A cabinet door of 0.6 mm steel has a finger pull and a cam lock close together near its lower edge. When somebody tugs the locked door, 100 N has to travel from the pull to the lock without creasing the sheet. Please design the reinforcement behind them.

Measure up from the door's lower edge, on its centreline, and back from its outer face.
- Lock: centred 20 up. The door's hole is 19.3 mm across, 16.3 between upright flats. The lock's nut, 22 across flats, tightens from behind.
- Pull: centred 52 up, in a door cut-out 88 by 22 with 3 mm corners. Its snaps spread to 23.1 high, just behind the sheet.
- Lower edge of the door: folded back, 1.2 mm outside radius.
- Back plane of the door: 18 behind the face; nothing may pass it.
- The lock's cam bears on the sill 2 below the edge.

Damp garage use; 10,000 a year.

A flat doubler would be weakest at the pull, where the opening removes most of its width. So this is a channel: 1.5 mm S235, 112 mm wide, with both sides folded back to 17 mm behind the door's face. The flanges run unbroken past the opening and stay 1 mm inside the back plane.

Taking the full 100 N at the sill, 54 mm below the pull, gives 5.4 Nm. The two angles left beside the opening have a section modulus of about 190 mm³, so the stress is 28 MPa.

The pull's opening is 90 by 26 mm, which leaves the snaps free to spread behind the door sheet. The lock hole is 0.6 mm larger than the door's, so the door locates the lock and a small welding error does no harm. The lock's nut clamps both sheets.

It starts 2 mm above the edge, clear of the fold, and ends at 150 mm, well past the pull, to spread the load. It is spot welded in and powder coated with the door.

CAD program (FreeCAD, mm):

```python
"""Door stiffener. Carries a pull on the locked door from the pocket to the lock.

The door lies flat, face up: the origin is on its outer face, in the middle of its lower edge.
Y runs up the door, and Z out of its face.
"""

import FreeCAD as App
import Part
from FreeCAD import Vector

THIN = 0.6
MID = 1.5
DOOR_T = 18
DOOR_LOCK, DOOR_PULL = 20, 52
STIFFENER_W, STIFFENER_L = 112, 150
POCKET_L = 88
POCKET_W = 22
LOCK_D = 19
LOCK_FLATS = 16


def lock_hole(depth, play=0.15):
    """The cam lock's standard double-D hole."""
    width = LOCK_FLATS + 2 * play
    barrel = Part.makeCylinder(LOCK_D / 2 + play, depth, Vector(0, 0, -depth))
    flats = Part.makeBox(width, 2 * LOCK_D, depth, Vector(-width / 2, -LOCK_D, -depth))
    return barrel.common(flats)


def rounded_block(width, top, radius):
    """Block from the foot up to top, with its two long upper edges rounded."""
    block = Part.makeBox(width, STIFFENER_L - 2, top - foot, Vector(-width / 2, 2, foot))
    edges = [
        e for e in block.Edges
        if e.BoundBox.ZMin > top - 0.01 and e.BoundBox.YLength > 1
    ]
    return block.makeFillet(radius, edges)


foot = 1 - DOOR_T

# Sheet folded to an inside radius of its thickness
stiffener = rounded_block(STIFFENER_W, -THIN, 2 * MID).cut(
    rounded_block(STIFFENER_W - 2 * MID, -THIN - MID, MID)
)

lock = lock_hole(THIN + MID, play=0.45)
lock.translate(Vector(0, DOOR_LOCK, 0))

pocket = Part.makeBox(
    POCKET_L + 2,
    POCKET_W + 4,
    THIN + MID,
    Vector(-(POCKET_L + 2) / 2, DOOR_PULL - (POCKET_W + 4) / 2, -THIN - MID),
)
pocket = pocket.makeFillet(3, [e for e in pocket.Edges if e.BoundBox.ZLength > 1])

result = stiffener.cut(lock).cut(pocket)
Part.show(result)
```
